Purpose: hold the flow regulator and the gauze in a tap's spout and seal there, yet come out whole for cleaning.

Datum: centre of the nozzle's face, Z against the stream.
- Spout pocket: 22 x 11.4 mm, corner radius 4.4, floor at Z 11.4. Above it, a 17 x 7 mm throat brings the water.
- O-ring: 16 mm bore, 1.5 mm cord.
- Regulator: 6.5 mm across, 3 mm high, pressed down by the water; to be reached from upstream once the insert is out.
- Gauze: 17 x 6.6 x 1 mm, from Z 2.
- A plate supports the insert at Z 2, in a socket of 19.9 x 9.3 mm. Its slots spread the stream over 16.4 x 6.6 mm.

Up to 375 N pushes it downstream in the 16 bar test. Drinking water to 70 °C. The yearly number is 40,000.

The regulator is round and the stream wide and flat, so the insert is a small oblong funnel. Acetal suits it: it moulds accurately, and the load on it is low. The 375 N passes down its wall to the plate. The end face is 54 mm², but the plate's slots widen to 7.4 mm at Z 2 and reach under it, which leaves some 43 mm², so about 9 MPa.

The tube is 19.6 x 9 mm with a 1.2 mm wall. Below Z 8.4 it opens to 17.2 x 6.6 mm, where the water spreads before it meets the gauze.

A 21.8 x 11.2 mm collar, Z 7.8 to 9.3, carries the O-ring. Between tube and pocket lie 1.2 mm, so the 1.5 mm cord is squeezed by 20%. Round the tube, 51.7 mm long, it is stretched by only 3%.

The regulator presses into a 6.42 mm bore, 3 mm deep, and rests on a ledge round a 4.5 mm hole; water pressure keeps it there. The mould's two cores meet at this seat.

The part in CadQuery (millimetres):

```python
"""Outlet insert."""

import cadquery as cq

DRAFT = 0.6
POCKET = (22, 11.4, 4.4)
POCKET_FLOOR = 11.4
COLLAR_UNDER = 7.8
COLLAR_TOP = 9.3
GLAND = 1.2
INSERT_WALL = 1.2
VANE_H = 2
REGULATOR_D = 6.5
REGULATOR_H = 3
PORT_D = 4.5


def inset(outline, by):
    """A rounded rectangle, smaller all round."""
    return outline[0] - 2 * by, outline[1] - 2 * by, outline[2] - by


def block(outline, z0, z1, taper=0):
    """A rounded rectangle extruded from z0 to z1, narrowing by the taper."""
    width, height, radius = outline
    profile = cq.Sketch().rect(width, height).vertices().fillet(radius)
    return (
        cq.Workplane("XY", origin=(0, 0, z0))
        .placeSketch(profile)
        .extrude(z1 - z0, taper=taper)
    )


# Seals in the spout and holds the flow regulator above and the gauze below; it stands in the plate's nozzle
tube, seat = inset(POCKET, GLAND), POCKET_FLOOR - REGULATOR_H
insert = (
    block(tube, COLLAR_UNDER, VANE_H, DRAFT)
    .union(block(inset(POCKET, 0.1), COLLAR_UNDER, COLLAR_TOP))  # collar under the O-ring
    .union(block(tube, COLLAR_TOP, POCKET_FLOOR))
    .cut(block(inset(tube, INSERT_WALL), VANE_H, seat, DRAFT))  # the water spreads in here
)
regulator_seat = (
    cq.Workplane("XY", origin=(0, 0, seat - INSERT_WALL))
    .circle(REGULATOR_D / 2 + 1)
    .extrude(INSERT_WALL)
)

result = (
    insert.union(regulator_seat)
    .copyWorkplane(cq.Workplane("XY", origin=(0, 0, POCKET_FLOOR)))
    .cboreHole(PORT_D, REGULATOR_D - 0.08, REGULATOR_H)
)
```
